The owner of a pocket watch opens its hinged back every day with a thumbnail. This small part gives the nail something to lift.

- It is fixed to the skirt of the back, a nickel silver shell 0.6 mm thick. The skirt's outside radius is 22.3 mm, and it is upright only between 2.3 and 3.0 mm above the plate. Below that it leans in, above it rounds over.
- The case's shelf lies under it at 1.9 mm, with an edge radius of 22.6 mm. The case bulges to 23.1 mm lower down.
- Lifting force: up to 15 N at the outer edge.
- It rubs against pocket cloth and skin, and must match the case.
- 300 a year.

A nail needs a gap below and an edge to push on. The ledge therefore sits at the top of the skirt's upright band, from 2.5 to 3.0 mm, which leaves 0.6 mm above the case's shelf.

It is a crescent of 0.5 mm nickel silver, laser-cut from sheet and polished. The inner edge follows the skirt's 22.3 mm radius over 20 degrees, which gives a solder seam 7.8 mm long. The outer edge stands 1 mm out in the middle, just past the widest part of the case, and falls to 0.3 mm at the ends so that it doesn't catch in a pocket.

With 15 N at the outer edge, the root sees 15 N mm on a section 7.8 × 0.5 mm, about 46 MPa. Silver solder and the sheet both bear that.

The part in OpenSCAD (millimetres):

```openscad
// Thumb ledge. It is soldered on the back's skirt, with room for a thumbnail under it.

$fn = 96;

BACK_RIM = 21.7;
BACK_SHELL = [0.6, 1.3, 150];
// the back's thumb ledge
LEDGE_Z = 2.5;
LEDGE_T = 0.5;
LEDGE_OUT = 1;
LEDGE_SPAN = 20;

skirt = BACK_RIM + BACK_SHELL[0];
half = LEDGE_SPAN / 2;

function polar(r, angle, start = [0, 0]) = start + r * [cos(angle), sin(angle)];

function arc(r, from, to, start = [0, 0], steps = $fn / 4) =
    [for (i = [0 : steps]) polar(r, from + (to - from) * i / steps, start)];

// The outer edge bulges from 0.3 at the ends to LEDGE_OUT in the middle.
corner = polar(skirt + 0.3, half);
rise = skirt + LEDGE_OUT - corner.x;
edge_r = (corner.y * corner.y + rise * rise) / (2 * rise);
edge_centre = [skirt + LEDGE_OUT - edge_r, 0];
edge_half = atan2(corner.y, corner.x - edge_centre.x);

translate([0, 0, LEDGE_Z])
    linear_extrude(LEDGE_T)
        polygon(concat(
            arc(skirt, -half, half),
            arc(edge_r, edge_half, -edge_half, edge_centre)
        ));
```
